In the wash slot of a mop bucket, something must rake hair and grit from a wet microfibre pad as the mop goes up and down. Design that piece. Sizes in mm from the middle of the ledge it stands on, at the foot of the slot's front wall; x right, y back, z up.

- Wall: 2.2 thick, leans forward 2° going up; in plan it bows at R700 and turns into corners, R26.8 at the foot, from about x ±50.
- Ledge: 125 long.
- Window in the wall: 26 wide, z 4.6 to 10.4.
- Two posts: 4 wide, 2.4 thick, at x ±19.6, 10 high, faces at y 2.4.
- End ribs, 125 apart, front faces at y 8.7, hold the piece's ends back; the slot is 129.6 wide.
- The head, 120 wide and 13 to 15 thick, runs with its back at y 21.8.
- Loads: 20 N up, 80 N down if the head lands on it.
- It comes out by hand for cleaning.
- 200,000 a year, in detergent water.

Hair has to come off the teeth, so this is a loose strip that slides down behind the posts and end ribs. It is injection-moulded PP, 127.6 mm long and 17 mm high. Its back follows the wall, and it is 1.8 mm thick at the foot.

A 24 mm barb snaps 1.3 mm into the window. It is sloped below so that it slides in, and at 45° on top so that it holds against upward drag but a firm pull frees it. Downward load goes straight into the ledge.

With a flat top, the strip would not come out by hand. The barb must back out 1.3 mm, but the posts leave only 0.2 mm of play, and it lies 0.9 mm below the wall's outer face in a window too low for a fingertip to press it clear. The slope spans the full 1.3 mm, so an upward pull bends the strip and the posts the other 1.1 mm. The barb's ends push on the strip 5.6 mm from the posts, which leave 35.2 mm between them. As a PP beam (1300 N/mm²), 17 mm high and 2.1 mm thick on average, the strip resists with 12 × 1300 × 13.1 / (5.6² × (3 × 35.2 − 4 × 5.6)) = 78 N/mm, and the two posts, also PP, with 2 × 3 × 1300 × 4.6 / 10³ = 36 N/mm. One behind the other they make 25 N/mm, or about 27 N sideways. At 45° the pull is (1 + µ)/(1 − µ) times that: 33 N at a friction of 0.1 and 50 N at 0.3. A hand can do that, and it is above the 20 N of drag, but not by much when the strip is slippery, and the sum leaves out the rub on the posts and the give of the ledge under them. The first mouldings must show that it still holds against 20 N and comes free by hand.

The tooth tips lie on one straight line at y 9.3, although the wall is bowed. That leaves 12.5 mm for the head, so they reach 0.5 to 2.5 mm into it. Eleven teeth stand above twelve at 9.8 mm pitch, staggered so that each row rakes what the other misses. The upper row clears the tops of the posts and the lower row straddles them. The teeth taper from about 3.9 to 2.4 mm along the draw and have rounded tips.

CAD program (CadQuery, mm):

```python
"""Comb.

The origin is the middle of the bucket's foot; the brief's datum, the middle of the ledge, lies at (0, -85.8, 324).
The basin is the hollow, outlined at LID_Z, whose front wall is also the slot's.
"""

from math import acos, atan2, cos, degrees, hypot, radians, sin, tan
import cadquery as cq

HEIGHT = 370
PLATE = 2.6
LID_Z = HEIGHT + PLATE
BASIN_W, BASIN_L, BASIN_Y, BASIN_BOW, BASIN_R, BASIN_DRAFT = 162, 171, -2, (500, 700), 28.5, 2
SLOT_W = 129.6
CHUTE_Z = 322
TEETH = ((11, 337.5), (12, 327.5))  # count and height of each row
TOOTH_PITCH, TOOTH_D, TOOTH_TIP_Y = 9.8, (4.4, 2.4), -76.5
COMB_L, COMB_Z, COMB_T = SLOT_W - 2, (CHUTE_Z + 2, 341), 1.8
HOOK, HOOK_W, HOOK_Z = 1.3, 24, (329, 334)  # a barb between its two posts, which keep it in its window

BOW_Y = BASIN_Y - BASIN_L / 2 + BASIN_BOW[1]  # centre of the front wall's bow


def slope(angle):
    return tan(radians(angle))


def basin_inset(z):
    return (LID_Z - z) * slope(BASIN_DRAFT)


def comb_front():
    """How far the comb's toothed face stands inside the basin's outline."""
    return basin_inset(COMB_Z[0]) + 0.1 + COMB_T


def bow_half_angle():
    """Half the angle of the front wall's bow, up to where the rounded corners begin."""
    side, front = BASIN_BOW[0] - BASIN_R, BASIN_BOW[1] - BASIN_R
    dx, dy = BASIN_BOW[0] - BASIN_W / 2, BASIN_BOW[1] - BASIN_L / 2
    d = hypot(dx, dy)
    return degrees(acos((front**2 + d**2 - side**2) / (2 * front * d)) - atan2(dx, dy))


def strip(radius, centre, start, angle):
    """A piece of the comb's strip along an arc of the basin's outline: drafted back, upright front."""
    z0, z1 = COMB_Z
    front = radius - comb_front()
    return (
        cq.Workplane("XZ")
        .polyline([
            (front, z0),
            (radius - 0.1 - basin_inset(z0), z0),
            (radius - 0.1 - basin_inset(z1), z1),
            (front, z1),
        ])
        .close()
        .revolve(angle, (0, 0, 0), (0, 1, 0))
        .rotate((0, 0, 0), (0, 0, 1), start)
        .translate((centre[0], centre[1], 0))
    )


def make_comb():
    wall_y = BASIN_Y - BASIN_L / 2 + basin_inset(HOOK_Z[1])

    # A strip that lies against the chute's front wall
    half = bow_half_angle()
    reach = BASIN_BOW[1] - BASIN_R
    corner_centre = (reach * sin(radians(half)), BOW_Y - reach * cos(radians(half)))
    bow = strip(BASIN_BOW[1], (0, BOW_Y), -90 - half, 2 * half)
    corner = strip(BASIN_R, corner_centre, -90 + half, 60)
    comb = (
        bow.union(corner)
        .union(corner.mirror("YZ"))
        .intersect(cq.Workplane("XY").box(COMB_L, 2 * BASIN_L, 2 * LID_Z))
    )

    # The barb that snaps into that wall; its top slopes at 45° from inside the strip, so that no flat catches under the window's edge
    barb = (
        cq.Workplane("YZ")
        .polyline([
            (wall_y + 1, HOOK_Z[1] + 1),
            (wall_y - HOOK, HOOK_Z[1] - HOOK),
            (wall_y + 0.5, HOOK_Z[0]),
            (wall_y + 1, HOOK_Z[0]),
        ])
        .close()
        .extrude(HOOK_W / 2, both=True)
    )
    comb = comb.union(barb)

    # The teeth, which are rooted halfway into the strip
    tooth = (
        cq.Workplane(obj=cq.Solid.makeCone(TOOTH_D[0] / 2, TOOTH_D[1] / 2, 10))
        .faces(">Z")
        .edges()
        .fillet(1)
        .val()
    )
    inside = (
        cq.Workplane("XY", origin=(0, BOW_Y, COMB_Z[0]))
        .circle(BASIN_BOW[1] - comb_front() + COMB_T / 2)
        .extrude(COMB_Z[1] - COMB_Z[0])
    )
    for count, z in TEETH:
        row = (
            cq.Workplane(cq.Plane((0, TOOTH_TIP_Y - 10, z), (1, 0, 0), (0, 1, 0)))
            .rarray(TOOTH_PITCH, 1, count, 1)
            .eachpoint(lambda loc: tooth.moved(loc), True)
        )
        comb = comb.union(inside.intersect(row))
    return comb


result = make_comb()
```
